In a robot's largest joints, this piece joins gear reducer, motor and brake on one axis. Datum is the reducer's flange face, z = 0: the flange is 175 mm across, clamped to the arm's shell by twelve M6 screws on 158 mm, with a 5 mm dowel on that circle; behind it the reducer's body is 140 mm across and 40 mm deep. The shell's seat is at z = 6 and its bore is 148 mm. The stator, 115 mm across, lies from z = 50 to 90, with windings to 96.5; its rotor runs with a 0.6 mm gap. A 47 mm bearing sits from z = 100 to 107, pressed by a 2.2 mm wave washer. An 80 mm brake bears at z = 112 on three M4 screws on 68 mm; a cup of 102 mm bore fits round it with three M5 screws on 90 mm. Six motor leads, 2.6 mm thick, pass to the back. Seen from the brake and counted anticlockwise from the dowel, the M6 screws start at 15° and the M4 screws at 0°, both evenly spaced; the M5 screws stand at 0, 90 and 236°, and the leads come up round 120°. The reducer peaks at 841 N m; 300 a year.

The 0.6 mm air gap governs: reducer, stator and bearing must share one axis. All three seats open toward the reducer, so they are turned in one chucking, from 6061 hollow bar, which also leads the stator's heat away.

A 6 mm flange lies between reducer and shell, with 6.6 mm screw holes. The 841 N m passes by friction: at 79 mm radius and a coefficient of 0.15, each of twelve screws must pull 5.9 kN. A 147.8 mm pilot centres the housing in the shell.

The stator is bonded in a 115.05 mm bore against a shoulder, within a 4.5 mm wall. The bearing seat is 47.02 mm, so the outer ring can float under its washer, which rests on a lip.

The back wall is 12 mm thick and takes the brake's and cup's threads. A 2 mm rim centres the brake, and a 6 mm long pilot outside it the cup. Three 5.5 mm holes pass two leads each.

The model, in FreeCAD:

```python
"""Large motor housing. Here z = 0 is the shell's mouth; the brief's datum, the reducer's flange face, lies at z = 27."""

import FreeCAD as App
import Part
from FreeCAD import Vector

CLEARANCE = {3: 3.4, 4: 4.5, 5: 5.5, 6: 6.6, 8: 9, 10: 11, 12: 13.5}
LEAD = 0.5  # lead-in chamfer
BOND = 0.05
BEARING_FLOAT = 0.02
OUTPUT_Z = -3  # the reducer's output face, from the shell's mouth
CARRIER_PILOT = 4
CARRIER_ANGLES = (0, 90, 236)
LEAD_ANGLE = 120
BRAKE_RIM = 2


class Tail:
    """What sits behind a motor: rear bearing, brake, encoders, board carrier and drive board."""

    bearing = (35, 47, 7)  # bore, outside, width
    spring = (39.2, 46.6, 0.6, 2.2)  # its wave washer: bore, outside, sheet, fitted height
    brake_d = 80
    brake_pcd = 68
    screw = 4
    cup = (108, 102)  # board carrier: outside, bore
    cup_screw = (5, 50)
    cup_screw_r = 45
    wire_r = 44.3  # the motor has two wires a phase, which pass the housing in one hole
    wire_pitch = 7.2
    wire_way = 5.5


BIG_TAIL = Tail()


class Joint:
    """One size of joint. z runs from the shell's mouth to its cap, x toward its branch."""

    tail = BIG_TAIL
    flange = 175
    pcd = 158
    bolt = (6, 30)
    body = 140
    depth = 40
    out_z = 30
    input_z = 48
    stator = 115
    stack = 40
    rim = 2.8
    housing_flange = 6
    pilot = 148
    sleeve = 124
    play = 0.16
    pin = (5, 14)

    seat = OUTPUT_Z + out_z  # where the reducer's flange bears
    shell_seat = seat + housing_flange
    input = seat + input_z
    stack_z = input + 2
    carrier = input + stack + 6  # the rotor screws bear here
    wall_z = carrier + 6
    back = wall_z + 12


LARGE = Joint()


def profile(*points):
    """A half section (r, z), to be revolved about Z."""
    corners = [Vector(r, 0, z) for r, z in points]
    return Part.Face(Part.makePolygon(corners + corners[:1]))


def turned(*points):
    return profile(*points).revolve(Vector(0, 0, 0), Vector(0, 0, 1), 360)


def drilled(at, d, depth):
    """A through hole, down from its place, with 1 mm to spare at both ends."""
    return Part.makeCylinder(d / 2, depth + 2, at - Vector(0, 0, depth + 1))


def at_angles(r, angles, z=0):
    return [App.Rotation(Vector(0, 0, 1), angle).multVec(Vector(r, 0, z)) for angle in angles]


def circle_of(pcd, n, z=0, start=0):
    """Places on a bolt circle, looking along +z."""
    return at_angles(pcd / 2, [start + 360 * k / n for k in range(n)], z)


def seat_dowel(j, z):
    """It is tight in the reducer and clocks it to the shell."""
    return Vector(j.pcd / 2, 0, z)


def motor_housing_section(j):
    t = j.tail
    outer, body, stator, seat, lip_r = j.flange / 2, j.body / 2, (j.stator + BOND) / 2, (t.bearing[1] + BEARING_FLOAT) / 2, t.spring[0] / 2 + 0.15
    floor, shoulder, lip_z, step = j.seat + j.depth + 1, j.stack_z + j.stack, j.wall_z + t.bearing[2] + t.spring[3], j.back - CARRIER_PILOT
    pilot, sleeve, cup, brake, rim = (j.pilot - j.play) / 2, j.sleeve / 2, (t.cup[1] - BOND) / 2, t.brake_d / 2, j.back + BRAKE_RIM
    return [(body + LEAD, j.seat), (outer, j.seat), (outer, j.shell_seat), (pilot, j.shell_seat), (pilot, floor + 3), (sleeve, floor + 6),
            (sleeve, step), (cup, step), (cup, rim - LEAD), (cup - LEAD, rim), (brake + LEAD, rim), (brake, rim - LEAD), (brake, j.back),
            (lip_r, j.back), (lip_r, lip_z), (seat, lip_z), (seat, j.wall_z + LEAD), (seat + LEAD, j.wall_z),
            (j.stator / 2 - j.rim + 0.3, j.wall_z), (j.stator / 2 - j.rim + 0.3, shoulder), (stator, shoulder), (stator, floor + LEAD), (stator + LEAD, floor), (body, floor), (body, j.seat + LEAD)]


def lead_side(x, y=0, z=0):
    """A place on the side where the leads of motor and brake come up."""
    return App.Rotation(Vector(0, 0, 1), LEAD_ANGLE).multVec(Vector(x, y, z))


def carrier_screws(t, z):
    return at_angles(t.cup_screw_r, CARRIER_ANGLES, z)


def motor_housing_holes(j):
    t, wall, rim = j.tail, j.back - j.wall_z, j.back + BRAKE_RIM
    flange = [drilled(at, CLEARANCE[j.bolt[0]], j.housing_flange) for at in circle_of(j.pcd, 12, j.shell_seat, 15)]
    flange += [drilled(seat_dowel(j, j.shell_seat), CLEARANCE[j.pin[0]], j.housing_flange)]
    tapped = [drilled(at, t.screw, wall) for at in circle_of(t.brake_pcd, 3, j.back)]
    tapped += [drilled(at, t.cup_screw[0], wall + BRAKE_RIM) for at in carrier_screws(t, rim)]
    return flange + tapped + [drilled(lead_side(t.wire_r, k * t.wire_pitch, rim), t.wire_way, wall + BRAKE_RIM) for k in (-1, 0, 1)]


section = motor_housing_section(LARGE)
holes = motor_housing_holes(LARGE)

result = turned(*section).cut(holes)
Part.show(result)
```
